- Joins a belt tensioner to the top of a grinder's frame. Datum: the frame's middle line and, lengthwise, the spindle; right is toward the wheel.
- Frame top: 77 wide, and 82 at its rear end, with M8 threads 25 left at 60, 155 and 364, and 25 right at 60 and 364.
- A steel guide tube, 45 square with a 3 wall, is welded on. It lies from 17.5 to 62.5 right and from 73 to 265 back, its end cap included.
- A clamp bracket stands behind it, held by two M6 screws at 7.5 and 56.5 right, 366 back. The first lies over the frame, where no nut can be reached.
- The wheel's near side is 85 right.
- Load: a spring in the tube pushes the clamp away with up to 398 N, 24 above the plate.
- 150 a year, dusty.

The tube reaches past the frame's edge, so the plate has to overhang it. I make it 102 wide, from 38.5 left to 63.5 right, which carries the whole tube with 1 to spare and stays 21 clear of the wheel. It runs from 46 to 378 back, to take in the end screws.

It is mild steel, 8 thick, laser cut, then drilled, countersunk and tapped. That thickness sinks the M8 heads 4.5 deep with 3.5 of plain hole left under them, and gives the clamp's M6 screws 8 of thread, so they need no nuts.

Five countersunk screws hold it, three left and two right. A middle one on the right would lie under the tube.

With the clamp thrown, 398 N at 28 above the plate's middle bends it with 11 Nm. Over the full width that is about 10 MPa. Tube and plate are powder coated together after welding.

CAD program (CadQuery, mm):

```python
"""Mount plate."""

import cadquery as cq

CLEAR = {6: 6.6, 8: 9, 10: 11}
PLATE_T, PLATE_X, PLATE_Y = 8, (-38.5, 63.5), (46, 378)
MOUNT_SCREW_X, MOUNT_SCREWS, SINK_D = 25, {-1: (60, 155, 364), 1: (60, 364)}, 18
ANGLE_X = 32
ANGLE_Y = 386
ANGLE_SCREW_PITCH = 49
ANGLE_SCREW_AT = 20
PLATE_HOLES = [(side * MOUNT_SCREW_X, y) for side, row in MOUNT_SCREWS.items() for y in row]
ANGLE_SCREWS = [(side * ANGLE_SCREW_PITCH / 2, -ANGLE_SCREW_AT) for side in (-1, 1)]
ANGLE_HOLES = [(ANGLE_X + x, ANGLE_Y + y) for x, y in ANGLE_SCREWS]

plate = (
    cq.Workplane("XY")
    .box(PLATE_X[1] - PLATE_X[0], PLATE_Y[1] - PLATE_Y[0], PLATE_T, centered=False)
    .translate((PLATE_X[0], PLATE_Y[0], 0))
    .faces(">Z")
    .workplane(origin=(0, 0, PLATE_T))
    .pushPoints(PLATE_HOLES)
    .cskHole(CLEAR[8], SINK_D, 90)
    .pushPoints(ANGLE_HOLES)
    .hole(6)
)

result = plate
```
